- An actuator pulls on a pair of these to raise the working head of a concrete robot.
- Datum: centre of a 40 mm square steel tube, its corners rounded to 5 mm radius, that runs across the head; x forward along the head's arms, z square to them.
- The actuator's pin, 12 across, lies at x 16, z 104.
- The actuator's eye is 23 wide and needs a gap of 24 between the two parts.
- Pull: 4 kN in all, mostly backward along x.
- The actuator swings a few degrees about the pin as the head moves.
- Splashes of cement paste.
- 200 a year.

Each post stands on the tube and is bent by half the pull, 2 kN, at 84 mm above the tube's top. It is cut from 8 mm S235 plate and is widest at its foot, 40 mm, where the moment is greatest: 2,000 × 84 / (8 × 40² / 6) = 79 MPa. The tube's rounded corners leave only 30 mm of flat under the foot; on that width alone it is 2,000 × 84 / (8 × 30² / 6) = 140 MPa, still well below the steel's yield of 235 MPa. Towards the pin the post narrows, as the moment does.

The top is an eye of 15 mm radius round the 12 mm hole, so 9 mm of steel stands round the pin. The pin presses on the hole with 2,000 / (12 × 8) = 21 MPa, which needs no bush at this slow swing.

The posts are welded on 24 mm apart. Their holes are reamed together afterwards, so the pin goes straight through both. The flat shape serves on either side.

CAD program (build123d, mm):

```python
"""Lift post, drawn flat: x is the brief's x, y is its z, and the thickness runs along z. The tube's centre lies at (335, 2)."""

from functools import cache
from build123d import *

TIE = 40
FORK_T = 8
EYE_D = 12
EYE_R = 15
ARM_MID = 2
HEAD_TIE_U = 335
POST_PIN = (351, 106)


def outline(points, mode=Mode.ADD):
    """A polygon in the open sketch."""
    turn = sum(a[0] * b[1] - a[1] * b[0] for a, b in zip(points, [*points[1:], points[0]]))
    return Polygon(*(points if turn > 0 else points[::-1]), align=None, mode=mode)


def holes(points, d):
    with Locations(*points):
        Circle(d / 2, mode=Mode.SUBTRACT)


@cache
def make_lift_post():
    foot = ARM_MID + TIE / 2
    with BuildPart() as post:
        with BuildSketch():
            outline([(HEAD_TIE_U - TIE / 2, foot), (HEAD_TIE_U + TIE / 2, foot), (POST_PIN[0] + 14, POST_PIN[1] - 3), (POST_PIN[0] - 14, POST_PIN[1] + 4)])
            with Locations(POST_PIN):
                Circle(EYE_R)
            holes([POST_PIN], EYE_D)
        extrude(amount=FORK_T)
    return post.part


result = make_lift_post()
```
